A camera and a pyrometer each look into a vacuum furnace through a quartz pane 80 mm across and 10 mm thick, which an O-ring under it seals on a port of 56 mm bore. An aluminium holder is screwed down over the pane, and this part keeps the brittle pane's edge and outer face off that metal while leaving the view free. Measured from the port's face, the holder has room for pane and cushion up to 20 mm high and, between its screws, 98 mm across; the part lies on the air side of a water-cooled port, and two a machine make 400 a year.

A hard holder would press on the quartz at a few high spots and chip it. A soft ring between them spreads the clamping force. PTFE is soft enough, stands the warmth near the port and does not stick to the glass.

The ring is a shallow cup, 84 mm across and 12 mm high. Its recess, 80.2 mm wide and 10 mm deep, takes the whole pane, with 0.1 mm of play all round so that it drops in without force. A wall 1.9 mm thick guards the edge, and a 2 mm lip covers the rim of the outer face.

The lip is open to 56 mm, as wide as the port's bore, so it takes nothing from the view. It still bears on a band 12 mm wide.

All its faces are round about one axis, so it is turned from tube and parted off, which needs no mould for 400 a year.

The model, in OpenSCAD:

```openscad
// Camera cushion.

$fn = 192;

CAMERA_PANE = [80, 10];  // diameter, thickness
eps = 0.01;

module ring(outside, inside, a, b) {
    translate([0, 0, a])
        linear_extrude(b - a)
            difference() {
                circle(d = outside);
                circle(d = inside);
            }
}

// Keeps a pane's edge and outer face off the metal.
module pane_cushion(d, thickness) {
    difference() {
        ring(d + 4, d - 24, 0, thickness + 2);
        translate([0, 0, -eps])
            cylinder(d = d + 0.2, h = thickness + eps);
    }
}

pane_cushion(CAMERA_PANE[0], CAMERA_PANE[1]);
```
